- Two plastic wheels, 125 mm in diameter, carry one corner of a paver clamp over finished paving. This part joins them to their swinging carrier.
- Datum: the middle of the carrier.
- The carrier's two cheeks are 5 mm plates with outer faces 25.3 mm from the datum. The part passes through both and is welded to them.
- Each wheel's hub reaches from 26 to 63 mm from the datum. The tread's middle is 48.5 mm out.
- The wheels turn on the part. Their bores and the cheeks' holes will be made to suit it.
- The wheels must come off with a spanner, and must not be pinched when tightened.
- Worst load: 3.3 kN on one wheel. Slow rolling, sand, rain.
- 400 needed a year.

A fixed axle with turning wheels needs no bearings at walking pace, so this is a plain length of 20 mm bright S355 bar. S355 also welds to the cheeks without preheating.

One wheel bearing everything bends it at the cheek: 3.3 kN × 23.2 mm = 77 Nm, or 98 MPa in a 20 mm bar. At 16 mm it would be about 190 MPa, with a smaller bearing surface for the plastic.

The length is 127 mm, so each end stands 0.5 mm beyond the hub. A large washer, drawn up by an M10 screw, then seats on the axle and not on the wheel. With the gap at the cheek, the wheel floats 1.2 mm.

Both ends are faced, chamfered 0.5 mm, and drilled and tapped M10, 22 mm deep, on the lathe. The bar's drawn surface is the running surface and is not turned.

CAD program (CadQuery, mm):

```python
"""Axle."""

import cadquery as cq

PLATE = 5
LEAD_IN = 0.5
POST_W = 40
CARRIER_GAP = POST_W + 0.6
WHEEL_W = 45
WHEEL_DISH = 8
AXLE_D = 20
WHEEL_Y = CARRIER_GAP / 2 + PLATE + 0.7
AXLE_L = 2 * (WHEEL_Y + WHEEL_W - WHEEL_DISH + 0.5)
AXLE_THREAD_L, AXLE_HOLE_L = 22, 27

axle = (
    cq.Workplane("XY")
    .circle(AXLE_D / 2)
    .extrude(AXLE_L / 2, both=True)
    .edges("%CIRCLE")
    .chamfer(LEAD_IN)
)
for end in (">Z", "<Z"):
    axle = axle.faces(end).workplane().hole(10, AXLE_THREAD_L)  # M10
    axle = axle.faces(end).workplane().hole(8.5, AXLE_HOLE_L)

result = axle
```
